Upright partition in a machine cabinet. It keeps a lift's grease and moving parts away from the electrics.

- Datum: centre of the cabinet floor.
- Side walls: inner faces at ±193 mm. Roof: underside at 1032 mm.
- Each wall stands on a 2 mm thick flange that reaches inward to ±153 mm; the bend between them has a 2 mm inside radius.
- On the −193 side a door frame stands 20 mm into the cabinet, from 43 to 1008 mm up.
- A servo, 80 x 80 x 185 mm, and 234 mm long with the shaft and pulley below it, must come out through the partition, centred 184 mm up.
- Three cable passages for 16 mm grommets at 364 mm up: −30, 0 and +40 mm.
- No load but its own weight and handling. Walls, frame and roof are thin steel.
- Yearly need: 300.

The partition only separates, so 2 mm DC01 is enough, the same sort of sheet as its neighbours and easy to weld to them. It stays flat: welded to both walls, frame and roof, it needs no folded flanges of its own.

Its outline is lasered to fit round what is already there. The lower corners step over the wall flanges, and a 20 mm recess clears the door frame, so no large gap is left for dust.

The servo comes out through a 174 x 254 mm window with rounded corners, enough for its 234 mm length upright, shaft and pulley included, with 20 mm to spare. Four clinch-nut holes on 192 x 272 mm let a hatch be screwed on from one side, since nobody can hold a nut in the lift's well. The cables get three plain 16 mm holes.

The part in FreeCAD (millimetres):

```python
"""Bulkhead. Shuts the electrics off from the lift's well.

Drawn lying flat: x runs across the cabinet, y up with the cabinet's floor at y = 156, and z toward the electrics.
"""

import FreeCAD as App
import Part
from FreeCAD import Vector

DECK_Z = 156
SHEET, BEND_R = 2, 2
CAB_HALF = 195
CAB_Z = 1190
DOOR_Z0 = 208
DOOR_Z1 = 1155
DOOR_GAP = 4
FOOT_FLANGE = 42
CLINCH = {4: (5.4, 7.9, 2), 6: (8.7, 11, 4)}  # self-clinching nuts: hole, body and its height
Z = Vector(0, 0, 1)


def clinched(at, along, m, wall):
    """The hole for a self-clinching nut, which is pressed in from the far side."""
    return Part.makeCylinder(CLINCH[m][0] / 2, wall + 2, at - along, along)


def grid(a, b):
    return [(i * a / 2, j * b / 2) for i in (-1, 1) for j in (-1, 1)]


def plate(points, t):
    outline = Part.makePolygon([Vector(x, y, 0) for x, y in points + points[:1]])
    return Part.Face(outline).extrude(Z * t)


GROMMET_HOLE = 16
WALL_TOP = CAB_Z - SHEET
DOOR_DEPTH, DOOR_SEAL_SQUEEZED = 17, 3
FRAME_Y = DOOR_DEPTH + DOOR_SEAL_SQUEEZED + SHEET - CAB_HALF
FRAME_OUT = DOOR_GAP + 5
HATCH_W, HATCH_H, HATCH_Z, HATCH_LAP = 210, 290, 340, 18
BULKHEAD_WAYS = [(y, 520) for y in (-30, 0, 40)]
HATCH_SCREWS = [(y, HATCH_Z + z) for y, z in grid(HATCH_W - HATCH_LAP, HATCH_H - HATCH_LAP)]


def bulkhead_bores():
    return [clinched(Vector(y, z, SHEET), -Z, 4, SHEET) for y, z in HATCH_SCREWS]


wall, flange, floor = CAB_HALF - SHEET, CAB_HALF - FOOT_FLANGE, DECK_Z + SHEET
low, high = DOOR_Z0 - FRAME_OUT, DOOR_Z1 + FRAME_OUT
corners = [(-flange, DECK_Z), (flange, DECK_Z), (flange, floor),
           (wall - BEND_R, floor), (wall, floor + BEND_R), (wall, WALL_TOP), (-wall, WALL_TOP),
           (-wall, high), (FRAME_Y, high), (FRAME_Y, low), (-wall, low),
           (-wall, floor + BEND_R), (-wall + BEND_R, floor), (-flange, floor)]

ways = [Part.makeCylinder(GROMMET_HOLE / 2, SHEET + 2, Vector(y, z, -1)) for y, z in BULKHEAD_WAYS]

width, height = HATCH_W - 2 * HATCH_LAP, HATCH_H - 2 * HATCH_LAP
opening = Part.makeBox(width, height, SHEET + 2, Vector(-width / 2, HATCH_Z - height / 2, -1))
opening = opening.makeFillet(10, [e for e in opening.Edges if e.BoundBox.ZLength > SHEET])

result = plate(corners, SHEET).cut(ways + bulkhead_bores() + [opening])
Part.show(result)
```
